- Seals a flat stainless cover, 160 × 135 × 3 mm, to the rear face of a robot's cast base, which has the same outline.
- Datum: the centre of that face.
- M4 cover screws at (±73, ±20.5), (±73, ±60.5) and (0, ±60.5) mm.
- A steel spacer ring, 6 mm outside and 1 mm high, stands round each screw and sets the gap between the faces at 1 mm.
- The base's opening is 104 wide and 106 high, centred. From 4.5 to 46.5 mm above centre it widens to 126.
- The cover must stay flat between screws up to 73 mm apart.
- Water jets to IP65; alcohol and peroxide wipes; 0 to 40 °C.
- The cover comes off whenever the battery behind it is changed.
- 300 a year.

The gap is fixed at 1 mm and the cover is thin, so the gasket must seal with little force. Closed-cell silicone sponge does that. At 1.5 mm free thickness it is squeezed by a third, and it springs back when the cover is opened.

It is cut from sheet as a frame that follows the cover's edge, 6 mm wide. That leaves at least 11 mm between band and opening at the sides, and a narrow band needs less force than a full face.

The screws lie just inside this band, so a round pad of 6.5 mm radius surrounds each one. The pad leaves 3.6 mm of sponge on the inner side of the hole, so water that creeps down a screw is still shut out.

The holes are 5.8 mm and grip the 6 mm spacer rings, so rings and gasket are handled as one piece. Nothing fixes the rings to the base, so the screws are put through cover and rings first, and carry the gasket while the cover goes on.

The part in CadQuery (millimetres):

```python
"""Rear gasket, drawn flat: x runs across the base's rear face and y up it. The origin is 82.5 mm below the centre of that face."""

import cadquery as cq

GASKET_SHEET = 1.5
STOP = 6


def grid(firsts, seconds):
    return [(u, v) for u in firsts for v in seconds]


BOX_WIDTH = 160
BOX_Z = (15, 150)
BOX_GASKET_LAND = 6
BOX_SCREWS = grid((-73, 73), (22, 62, 103, 143)) + grid((0,), (22, 143))

height = BOX_Z[1] - BOX_Z[0]
middle = (BOX_Z[0] + BOX_Z[1]) / 2


def gasket_window(screws):
    lands = cq.Workplane("XY").pushPoints(screws).circle(STOP / 2 + 3.5).extrude(GASKET_SHEET)
    return (
        cq.Workplane("XY")
        .center(0, middle)
        .rect(BOX_WIDTH - 2 * BOX_GASKET_LAND, height - 2 * BOX_GASKET_LAND)
        .extrude(GASKET_SHEET)
        .cut(lands)
    )


def gasket(screws):
    """Its holes grip the stops."""
    holes = cq.Workplane("XY").pushPoints(screws).circle((STOP - 0.2) / 2).extrude(GASKET_SHEET)
    return (
        cq.Workplane("XY")
        .center(0, middle)
        .rect(BOX_WIDTH, height)
        .extrude(GASKET_SHEET)
        .edges("|Z")
        .fillet(3)
        .cut(gasket_window(screws))
        .cut(holes)
    )


result = gasket(BOX_SCREWS)
```
